This gear drives a hollow shaft in a robot's forearm. A second shaft runs through the hollow one and turns at its own speed; the gear also has to support the hollow shaft's end on it. Distances run from that end, positive beyond it.

- Hollow shaft: Ø15 for the last 8 mm, with a 2 × 2 × 6 key centred at -4.
- Inner shaft: Ø8, with a ball bearing 8 × 19 × 6 from 1 to 7, free to slide on it.
- Mating pinion: 26 teeth, module 1, 20°, at 29 mm centres, face from 1 to 7. The ratio is 32 to 26, and each gear's teeth are 0.08 mm thin for play.
- Other gears turn at -7.5 and at 8.
- About 0.5 N m at peak, 3,750 rpm, in grease.
- Removable from the shaft's end.
- Yearly need: 300.

With 15.5 mm between the neighbouring gears, the bearing has to sit inside the toothed rim. The rim has 32 teeth and a root diameter of 29.5 mm, so a 19 mm seat still leaves 5.2 mm of metal under the teeth.

The hub is Ø22 and 7 long. Its 15 mm bore goes 6 mm onto the hollow shaft, up to a 1 mm lip that stops against the shaft's end. The bearing rests on the other side of the same lip. The seat is 0.01 mm under size, so it grips the outer ring while the inner ring slides.

The key carries the torque, through a keyway broached right through. An M3 set screw opposite only keeps the wheel from creeping off. The hub is smaller than the tooth root, which lets the hob run out over it.

16MnCr5 is hobbed and case-hardened for wear at 3,750 rpm, then ground in the bore.

The part in build123d (millimetres):

```python
"""Bend wheel. z = 0 is the hub's open end; the hollow shaft ends at z = 6, against the lip, and z runs the same way as the brief's distances."""

import math
from typing import NamedTuple
from build123d import *

PX = (1, 0, 0)
PY = (0, 1, 0)
PITCH = {2.5: 0.45, 3: 0.5, 4: 0.7, 5: 0.8, 6: 1, 8: 1.25}
TAP_DRILL = {2.5: 2.05, 3: 2.5, 4: 3.3, 5: 4.2, 6: 5, 8: 6.8}
CLEARANCE = {2.5: 2.9, 3: 3.4, 4: 4.5, 5: 5.5, 6: 6.6, 8: 9, 12: 14}
COUNTERBORE = {3: 6, 4: 8, 5: 10, 6: 13, 8: 15}
DRILL_POINT = 0.182
LEAD = 0.5  # lead-in chamfer of seats and spigots
GRIP = 0.01  # interference of a dowel or a bearing's outer ring, taken off its hole; each also stands on a shoulder or floor


def face(out, x=0, y=0, z=0):
    """A face that looks toward out."""
    return Plane((x, y, z), x_dir=PY if out[0] else PX, z_dir=out)


def polar(r, angle):
    return (r * math.cos(math.radians(angle)), r * math.sin(math.radians(angle)))


def stepped(steps, side, edge=LEAD, start=0):
    """(r, z) along steps of (diameter, end), with their edges broken; side is 1 outside and -1 in a bore."""
    points, z = [], start
    for k, (d, end) in enumerate(steps):
        for at, way, beside in ((z, 1, steps[k - 1:k] if k else []), (end, -1, steps[k + 1:k + 2])):
            step = side * (d - beside[0][0]) / 2 if beside else 4 * edge
            size = min(edge, step / 3)
            points += [(d / 2 - side * size, at), (d / 2, at + way * size)][::way] if d and step > 0 else [(d / 2, at)]
        z = end
    return points


class Turned(NamedTuple):
    """A lathe piece: (r, z) or (r, z, fillet) outside and inside, and grooves (floor diameter, from, to, mouth diameter)."""
    outer: list
    inner: list = []
    grooves: list = []


class Holes(NamedTuple):
    """Holes in a face. kind: "tap" (blind), "tap through", "clear", "counterbore" (sink deep), "countersink", "drill", "blind", "ream" or "dowel" (reamed to its floor)."""
    on: Plane
    spots: list
    kind: str
    size: float
    depth: float
    sink: float = 0
    point: float = DRILL_POINT

    def places(self, frame=Location(), down=0):
        return [frame * self.on.location * Pos(x, y, -self.sink - down) for x, y in self.spots]

    def threads(self):
        ends = [(self.on.from_local_coords((x, y, 0)), self.on.from_local_coords((x, y, -self.depth))) for x, y in self.spots]
        return [{"male": False, "d": self.size, "pitch": PITCH[self.size], "from": list(a), "to": list(b)} for a, b in ends]


def outline(points, on=Plane.XY):
    """A sketch through corners (u, v) or (u, v, radius)."""
    with BuildSketch() as sketch:
        Polygon(*[p[:2] for p in points], align=None)
        for u, v, radius in [p for p in points if len(p) == 3]:
            fillet(sketch.vertices().sort_by_distance((u, v, 0))[0], radius)
    return on * sketch.sketch


def block(x0, x1, y0, y1, z0, z1, mode=Mode.ADD):
    with Locations(((x0 + x1) / 2, (y0 + y1) / 2, (z0 + z1) / 2)):
        Box(abs(x1 - x0), abs(y1 - y0), abs(z1 - z0), mode=mode)


def turn(points, on=Plane.XY, mode=Mode.ADD):
    """Revolves the half section (r, z) about the normal of on."""
    revolve(outline(points, Plane(on.origin, on.x_dir, -on.y_dir)), Axis(on.origin, on.z_dir), mode=mode)


def solid(points):
    """Closes a line of (r, z) along the axis."""
    return [(0, points[0][1])] * bool(points[0][0]) + points + [(0, points[-1][1])] * bool(points[-1][0])


def band(inner, outer, z0, z1):
    return [(inner / 2, z0), (outer / 2, z0), (outer / 2, z1), (inner / 2, z1)]


def lathe(shape):
    turn(shape.outer + shape.inner[::-1] if shape.inner else solid(shape.outer))
    for floor, z0, z1, mouth in shape.grooves:
        turn(band(floor, mouth + (1 if mouth > floor else -1), z0, z1), mode=Mode.SUBTRACT)


def hole_section(h):
    r = h.size / 2
    if h.kind == "tap":
        core, end = TAP_DRILL[h.size], -h.depth - 2 * PITCH[h.size]
        return [(r, 2), (r, -h.depth), (core / 2, -h.depth), (core / 2, end), (0, end - DRILL_POINT * core)]
    if h.kind == "ream":
        return [(r, 2), (r, -h.depth), (pilot := round(h.size - 0.2, 1) / 2, -h.depth), (pilot, -h.depth - 1), (0, -h.depth - 1 - DRILL_POINT * 2 * pilot)]
    if h.kind in ("dowel", "blind"):
        return [(r, 2), (r, -h.depth), (0, -h.depth - h.point * h.size)]
    if h.kind in ("tap through", "drill"):
        return [(r, 2), (r, -h.depth)]
    r, head = CLEARANCE[h.size] / 2, 1.12 * h.size
    mouth = {"clear": [(r, 0)], "countersink": [(head, 0), (r, r - head)]}.get(h.kind) or [(COUNTERBORE[h.size] / 2, 0), (COUNTERBORE[h.size] / 2, -h.sink), (r, -h.sink)]
    return [(mouth[0][0], 0.5 if h.kind == "countersink" else 2)] + mouth[h.kind != "countersink":] + [(r, -h.depth)]


def drill(*patterns):
    for h in patterns:
        tool = revolve(outline(solid(hole_section(h)), Plane.XZ), Axis.Z, mode=Mode.PRIVATE)
        with Locations(*[h.on.location * Pos(x, y) for x, y in h.spots]):
            add(tool, mode=Mode.SUBTRACT)


def flank(teeth, module):
    """(radius, half the tooth's angle) from root to tip: a 20 degree involute."""
    pitch = teeth * module / 2
    base, root, tip = pitch * math.cos(math.radians(20)), pitch - 1.25 * module, pitch + module
    involute = lambda r: math.tan(a := math.acos(min(base / r, 1))) - a
    half = math.pi / 2 / teeth - BACKLASH / 2 / pitch + involute(pitch)
    return [(r, math.degrees(half - involute(r))) for r in (root + (tip - root) * k / 4 for k in range(5))]


def toothed(teeth, module):
    """The section of a gear, with a tooth on +x."""
    side, edges = flank(teeth, module), []
    (root, foot), (tip, top) = side[0], side[-1]
    for at in (k * 360 / teeth for k in range(teeth)):
        edges += [Edge.make_spline([Vector(polar(r, at + way * a)) for r, a in side[::-way]]) for way in (-1, 1)]
        edges.append(Edge.make_three_point_arc(*[polar(tip, at + a) for a in (-top, 0, top)]))
        edges.append(Edge.make_three_point_arc(*[polar(root, at + a) for a in (foot, 180 / teeth, 360 / teeth - foot)]))
    return Face(Wire(edges))


class Key(NamedTuple):
    """Parallel key DIN 6885 A; its keyway is sunk deep in the shaft, and proud deep in the hub."""
    size: float
    length: float
    sunk: float
    proud: float
    edge: float


GEAR_KEY = Key(2, 6, 1.2, 1, 0.15)  # wrist wheels and mitres; their set screws only keep them on their shoulders
HOLLOW_IND = 32  # input end diameter, h7


class Mitre(NamedTuple):
    """Stock mitre gear with a finished bore and keyway; its apex is the origin, its hub ends at z = mount."""
    teeth: int
    module: float
    width: float
    mount: float
    hub: float
    bore: float

    def web(self):
        return round(self.teeth * self.module / 2 - (self.width - self.module) * math.sqrt(0.5), 1)

    def screw(self):
        back = (self.teeth / 2 + 0.9) * self.module
        return Holes(face(PX, self.hub / 2, 0, round((back + self.mount) / 2, 1)), [(0, 0)], "tap through", 3, (self.hub - self.bore) / 2 + 1)


TUBE_MITRE = Mitre(36, 1, 5, 28, 23, 15)
BEARINGS = {"684": (4, 9, 4), "686": (6, 13, 5), "698": (8, 19, 6), "6805": (25, 37, 7), "6902": (15, 28, 7)}
MODULE, FACE_W, BACKLASH = 1, 6, 0.08  # spur pairs of axes 4 to 6
TEETH = {"roll": (37, 23), "bend": (32, 26), "tool": (27, 22)}  # wheel, pinion: each pinion passes the wheels behind its own, so any motor comes out alone


class Gear(NamedTuple):
    """A spur gear behind a hub of (diameter, length); bores are (diameter, end). On a shaft it has a keyway and an M3 set screw."""
    teeth: int
    hub: tuple
    bores: list
    shaft: float = 0
    key: Key = None
    screw_z: float = 0

    def length(self):
        return self.hub[1] + FACE_W

    def blank(self):
        return Turned(stepped([self.hub, (MODULE * (self.teeth + 2), self.length())], 1, 0.3), stepped(self.bores, -1, 0.3))

    def screw(self):
        return Holes(face(PX, self.hub[0] / 2, 0, self.screw_z), [(0, 0)], "tap through", 3, (self.hub[0] - self.shaft) / 2 + 1)


WHEELS = {"roll": Gear(TEETH["roll"][0], (34, 2), [(HOLLOW_IND, 2), (17.5, 8)]),  # screwed to the reducer's input
          "bend": Gear(TEETH["bend"][0], (22, 7), [(TUBE_MITRE.bore, 6), (13, 7), (BEARINGS["698"][1] - GRIP, 13)], TUBE_MITRE.bore, GEAR_KEY, 3),  # its bearing slides on the rod: the tube's free end
          "tool": Gear(TEETH["tool"][0], (14, 5), [(6, 11)], 6, GEAR_KEY, 2.5)}


def keyway(key, shaft, z0, z1):
    """In a hub, on -x."""
    block(-shaft / 2 - key.proud, 0, -key.size / 2, key.size / 2, z0, z1, Mode.SUBTRACT)


def cut_teeth(teeth, z):
    with BuildSketch(Plane.XY.offset(z)) as gaps:
        Circle(MODULE * teeth)
        add(toothed(teeth, MODULE), mode=Mode.SUBTRACT)
    extrude(gaps.sketch, amount=FACE_W, mode=Mode.SUBTRACT)


def spur_gear(gear, *holes):
    with BuildPart() as wheel:
        lathe(gear.blank())
        cut_teeth(gear.teeth, gear.hub[1])
        if gear.key:
            keyway(gear.key, gear.shaft, 0, gear.length())
            drill(gear.screw())
        drill(*holes)
    return wheel.part


result = spur_gear(WHEELS['bend'])
```
